- This headstock holds a rotary axis's spindle in two ball bearings, 15 x 32 x 9.
- Datum: the spindle's axis, with x = 0 at the rear face. The bearings' outer faces lie at x = 0.3 and 49.5, with a loose sleeve between their outer rings.
- Spindle: 20 mm across just ahead of the front bearing, then a 30 mm collar from x = 52.5.
- Rear: a plate bears on the face at x = 0 and closes the bearing stack through a shim, 0.3 mm thick as drawn and picked to fill the gap. Its M4 screws enter 8.5 mm at 14 mm to each side and 16 mm above and below the axis; 4 mm dowels stand 21 mm above and below it.
- Below: a base meets it 35 mm under the axis. M5 screws enter 10.2 mm at x 10 and 42, 13 mm to each side; 4 mm dowels at x 26, 13 mm to each side.
- A motor may come within 24 mm of the axis on one side.
- Loads: 285 N across the front bearing, 260 N the opposite way at the rear.
- Chips and oil; 1,000 a year.

Both bearings must share one line, so they share one bore: 32 mm, cut 49.5 deep from the rear in a single set-up. It stops at a lip 2.5 mm thick with a 28 mm hole. The lip backs the front outer ring by 2 mm all round and clears the 20 mm spindle. The front face ends at x = 52, which leaves a 0.5 mm gap behind the collar as a barrier to chips.

The block is milled from 6061 bar in three set-ups and anodised, with the bearing seat masked to keep its size. At 41 mm wide it leaves 4.5 mm of wall beside the bore and 3.5 mm to the motor. It rises 26 mm above the axis, so there are 3 mm of metal on both sides of the upper dowel.

Threads are 10 mm long for the M4 screws and 11.5 mm for the M5, a little more than the screws enter. Dowel holes are reamed 0.03 under size, so the pins stay in the block when a plate comes off.

The model, in CadQuery:

```python
"""Spindle block.

z runs forward along the spindle's axis from the rear face, and is the brief's x; here x points to the motor's side and y up.
"""

import math
import cadquery as cq

PITCH = {3: 0.5, 4: 0.7, 5: 0.8}  # ISO metric coarse
POINT = 140
EDGE = 0.4  # broken edges of the frame
LEAD_IN, DEBURR = 0.5, 0.3  # chamfers of seats, and of small holes and turned edges
DOWEL_D = 4
DOWEL_HOLE_L = 7
DOWEL_PRESS = 0.03
DOWEL_SINK_D = DOWEL_D + 2 * DEBURR
CENTRE_H = 45
BASE_T = 10
BLOCK_L, BLOCK_W, BLOCK_TOP = 52, 41, 26  # the top lies this far above the axis
BLOCK_BOTTOM = CENTRE_H - BASE_T
BASE_SCREWS = [(x, y) for x in (10, 42) for y in (-13, 13)]  # M5
BASE_DOWELS = [(26, y) for y in (-13, 13)]
BASE_THREAD_L = 11.5
PLATE_SCREWS = [(u, v) for u in (-14, 14) for v in (-16, 16)]  # M4
PLATE_DOWELS = [(0, v) for v in (-21, 21)]
PLATE_THREAD_L = 10
BEARING_OD = 32
LIP_T, LIP_BORE = 2.5, 28  # the front bearing's shoulder, behind the collar
SEAT_L = BLOCK_L - LIP_T


def turned(profile):
    """A solid of revolution about z from (radius, z) corners."""
    return cq.Workplane("XZ").polyline(profile).close().revolve(360, (0, 0, 0), (0, 1, 0)).val()


def point_length(d, point=POINT):
    return d / 2 / math.tan(math.radians(point / 2))


def drilled(d, depth, sink, point=POINT):
    """A blind hole down from z = 0, with its chamfer and the drill's point."""
    return turned([(0, 0), (sink / 2, 0), (d / 2, (d - sink) / 2), (d / 2, -depth), (0, -depth - point_length(d, point))])


def tap_drill_depth(d, thread):
    return thread + 3 * PITCH[d]


def tapped(d, thread):
    """A blind tapped hole down from z = 0."""
    core, depth = d - PITCH[d], tap_drill_depth(d, thread)
    return turned([(0, 0), (d / 2 + DEBURR, 0), (d / 2, -DEBURR), (d / 2, -thread),
                   (core / 2, -thread), (core / 2, -depth), (0, -depth - point_length(core))])


dowel_hole = drilled(DOWEL_D - DOWEL_PRESS, DOWEL_HOLE_L, DOWEL_SINK_D)
plate_thread = tapped(4, PLATE_THREAD_L)
base_thread = tapped(5, BASE_THREAD_L)

rear = cq.Workplane("back")
underside = cq.Workplane("XZ", origin=(0, -BLOCK_BOTTOM, 0))

block = (
    cq.Workplane("XY", origin=(0, -BLOCK_BOTTOM, 0))
    .box(BLOCK_W, BLOCK_TOP + BLOCK_BOTTOM, BLOCK_L, centered=(True, False, False))
    .edges()
    .chamfer(EDGE)
)
block = (
    block.copyWorkplane(rear)
    .pushPoints([(0, 0)])
    .cskHole(BEARING_OD, BEARING_OD + 2 * LEAD_IN, 90, depth=SEAT_L)  # both bearings' seat
    .pushPoints([(0, 0)])
    .hole(LIP_BORE)
    .pushPoints(PLATE_SCREWS)
    .eachpoint(lambda loc: plate_thread.moved(loc), True, combine="cut")
    .pushPoints(PLATE_DOWELS)
    .eachpoint(lambda loc: dowel_hole.moved(loc), True, combine="cut")
)
block = (
    block.copyWorkplane(underside)
    .pushPoints([(y, x) for x, y in BASE_SCREWS])
    .eachpoint(lambda loc: base_thread.moved(loc), True, combine="cut")
    .pushPoints([(y, x) for x, y in BASE_DOWELS])
    .eachpoint(lambda loc: dowel_hole.moved(loc), True, combine="cut")
)

result = block
```
